In the control box of a 48 V cart, short rigid links join the main fuse, contactor and motor controller.

- Each link joins two M8 terminals with flat tops, 16 mm across, in one plane and 31 mm apart.
- The units are screwed down separately, so the pitch may be off by 1 to 2 mm.
- Current: 55 A continuous, 110 A peak.
- The contactor's two terminals are 26 mm apart and each carries a link, reaching away from the other. At least 5 mm of air must stay between these links.
- Screws have washers of 16 mm.
- Box temperature is up to about 50 °C, with some vibration. Joints must not corrode.
- 100 links a year; no press tool.

Copper carries the current in a small section. I cut the link by laser from 3 mm sheet, tumble it to take off the burrs, and tin it so that the contact faces stay clean.

- It is 20 mm wide with round ends, which gives the 16 mm washers full support. At the contactor, two ends of 10 mm radius on terminals 26 apart leave 6 mm of air. Both links must go on with their plain hole at the contactor: the play of 0.5 mm at each screw then still leaves 5 mm. A slotted end there could sit 2.5 mm closer to the other link, and leave 3.5 mm or less.
- One end has a plain 9 mm hole. The other has a slot, 9 × 13 mm, which takes up 2 mm of pitch error either way, so tightening doesn't strain the terminals.
- The narrowest copper is beside the holes: (20 - 9) × 3 = 33 mm². At 110 A that is 3.3 A/mm², and half that in steady running.

Overall it measures 51 × 20 mm.

The model, in FreeCAD:

```python
"""Busbar."""

import FreeCAD as App
import Part
from FreeCAD import Vector

LINK_W, LINK_T, LINK_SLOT = 20, 3, 4  # one hole of the busbar is a slot, for the pitch's tolerance
CONTACTOR = (-224, 280)
CONTACTOR_POSTS = (-13, 13)
CONTROLLER, CONTROLLER_POSTS = (-108, 275), (-72, -36, 0, 36, 72)  # B+, B-, U, V, W
BUSBAR_PITCH = CONTROLLER[0] + CONTROLLER_POSTS[0] - CONTACTOR[0] - CONTACTOR_POSTS[1]
CLEARANCE = {3: 3.2, 5: 5.5, 6: 6.6, 8: 9, 10: 11, 12: 13.5, 16: 18}


def slot(x, pitch, width):
    """A slot along x, centred on (x, 0), as thick as the busbar."""
    x0, x1, r = x - pitch / 2, x + pitch / 2, width / 2
    wire = Part.Wire([
        Part.LineSegment(Vector(x0, -r, 0), Vector(x1, -r, 0)).toShape(),
        Part.Arc(Vector(x1, -r, 0), Vector(x1 + r, 0, 0), Vector(x1, r, 0)).toShape(),
        Part.LineSegment(Vector(x1, r, 0), Vector(x0, r, 0)).toShape(),
        Part.Arc(Vector(x0, r, 0), Vector(x0 - r, 0, 0), Vector(x0, -r, 0)).toShape(),
    ])
    return Part.Face(wire).extrude(Vector(0, 0, LINK_T))


link = slot(0, BUSBAR_PITCH, LINK_W)
link = link.cut(Part.makeCylinder(CLEARANCE[8] / 2, LINK_T, Vector(-BUSBAR_PITCH / 2, 0, 0)))
link = link.cut(slot(BUSBAR_PITCH / 2, LINK_SLOT, CLEARANCE[8]))

result = link
Part.show(result)
```
